On the left of a helmet's skull, near the neck, a fixed eye receives the hook that locks the front shut. The hook is 3 mm wire; its centreline passes about 9 mm off the skull's surface and runs along it, and the pull of 185 N acts square to the wire, also along the surface. The skull there is 1.5 mm steel, reached from both sides before the padding goes in, and the eye must not twist out of line with the hook. Inside it may stand 3 mm proud. One per helmet makes 600 a year.

A flat post set edge-on to the pull gives the most strength for its size. It is laser cut from 3 mm S235 sheet and is 9 mm wide, with a round top. The 5 mm hole leaves 1 mm round the wire and 2 mm of steel round the hole.

The foot is a flat 5 × 3 mm tenon. In a matching slot it cannot turn, as a round shank could. The shoulders on each side of it seat on the skull. The tenon is the weakest section: 185 × 9 = 1,665 N mm over 12.5 mm³ gives about 133 MPa, within what mild steel bears.

Soft steel also lets the tenon be peened over inside, to a head 7 × 5 mm and 1.4 mm high with rounded edges, under the 3 mm allowed.

CAD program (FreeCAD, mm):

```python
"""Skull eye."""

import FreeCAD as App
import Part
from FreeCAD import Vector

SHEET = 1.5
SLACK = 0.1  # under the flat heads, which in truth are drawn down on to the curved plates
EYE_D, EYE_T, EYE_HOLE, TENON, EYE_PEEN = 9, 3, 5, 5, (5, 7, 1.4)  # the flat tenon keeps an eye from turning
PEEN_GRIP = SHEET + 1.5 * SLACK
SKULL_EYE_H = 9.2  # the height of the eye's hole

height = SKULL_EYE_H

peen = Part.makeBox(*EYE_PEEN, Vector(-EYE_PEEN[0] / 2, -EYE_PEEN[1] / 2, -PEEN_GRIP - EYE_PEEN[2]))
# the upright edges and those of the underside
peen = peen.makeFillet(1, [e for e in peen.Edges if e.CenterOfMass.z < -PEEN_GRIP - 0.1])

x = -EYE_T / 2
sides = Part.makePolygon([
    Vector(x, -EYE_D / 2, height),
    Vector(x, -EYE_D / 2, 0),
    Vector(x, -TENON / 2, 0),
    Vector(x, -TENON / 2, -PEEN_GRIP),
    Vector(x, TENON / 2, -PEEN_GRIP),
    Vector(x, TENON / 2, 0),
    Vector(x, EYE_D / 2, 0),
    Vector(x, EYE_D / 2, height),
])
top = Part.Arc(
    Vector(x, EYE_D / 2, height),
    Vector(x, 0, height + EYE_D / 2),
    Vector(x, -EYE_D / 2, height),
).toShape()
eye = Part.Face(Part.Wire(sides.Edges + [top])).extrude(Vector(EYE_T, 0, 0))
hole = Part.makeCylinder(EYE_HOLE / 2, EYE_T + 2, Vector(x - 1, 0, height), Vector(1, 0, 0))
eye = eye.cut(hole).fuse(peen).removeSplitter()

result = eye
Part.show(result)
```
